In each arm of a car's gearbox crossmember, two upright rails of 4.76 mm plate have to be kept parallel and stopped from buckling sideways. The rails run at 16.5° to the cross-car direction, with their centres 68.3 mm apart measured along the car, and their straight stretch is 335 mm long across the car. Measured across the car from the middle of this tie, each rail has slots at 125 mm either way, 5.3 mm high and 12.9 mm long (14.4 mm at the outboard end); the tie lies level, is splashed with salt water that must not stand on it, and is needed 1,200 times a year, for left and right arms alike.

A flat plate does this, in 4.76 mm S355MC to suit the slots, laser cut with no bending. Since the rails are swept, the blank is a parallelogram, 270 mm long across the car, whose long edges bear on the rails and set their spacing. It is the same through its thickness, so turning it over gives the opposite hand and one blank serves both arms.

Two tabs a side, 10.5 mm wide, enter the slots. Their sides run along the car, so the rails push straight on, and chamfered corners lead them in. They end 0.25 mm inside the rail's outer face and don't stand proud.

Three windows of 58 x 23 mm let water through and take out about 0.15 kg. They leave 19 mm of plate along each rail for the weld and 24 mm between windows. Their corners have a 6 mm radius to avoid sharp notches.

The part in CadQuery (millimetres):

```python
"""Web."""

from math import cos, radians, tan
import cadquery as cq

T = 4.76  # 3/16 in
TENON_W = 10.5
LEAD_IN = 1
PLAY = 0.25  # from each tenon's end to the rail's outer face, along the car; covers cut and plate tolerance
RAIL_GAP = 63.5  # 2 1/2 in, between the rails where they run straight across the car, inboard of the arms
RAIL_Y = (RAIL_GAP + T) / 2
SWEEP = 16.5
SWEEP_TAN, SWEEP_COS = tan(radians(SWEEP)), cos(radians(SWEEP))
WEB_L = 270
WINDOW_L, WINDOW_W, WINDOW_R, WINDOW_PITCH = 58, 23, 6, 82
WEB_TENON_PITCH = 250


def swept_box(length, width):
    """Corners of a parallelogram whose long sides follow the right arm."""
    drop = length / 2 * SWEEP_TAN
    return [(-length / 2, drop - width / 2), (length / 2, -drop - width / 2),
            (length / 2, -drop + width / 2), (-length / 2, drop + width / 2)]


rail_t = T / SWEEP_COS
window = swept_box(WINDOW_L, WINDOW_W)
windows = (
    cq.Sketch()
    .push([(x, -x * SWEEP_TAN) for x in (-WINDOW_PITCH, 0, WINDOW_PITCH)])
    .polygon(window + window[:1])
    .reset()
    .vertices()
    .fillet(WINDOW_R)
    .reset()
)
tenon = swept_box(TENON_W, 2 * RAIL_Y + rail_t - 2 * PLAY)
tenons = (
    cq.Sketch()
    .push([(x, -x * SWEEP_TAN) for x in (-WEB_TENON_PITCH / 2, WEB_TENON_PITCH / 2)])
    .polygon(tenon + tenon[:1])
    .reset()
    .vertices()
    .chamfer(LEAD_IN)
    .reset()
)
web = (
    cq.Workplane("XY")
    .polyline(swept_box(WEB_L, 2 * RAIL_Y - rail_t))
    .close()
    .extrude(T)
    .union(cq.Workplane("XY").placeSketch(tenons).extrude(T))
    .cut(cq.Workplane("XY").placeSketch(windows).extrude(T))
)

result = web
```
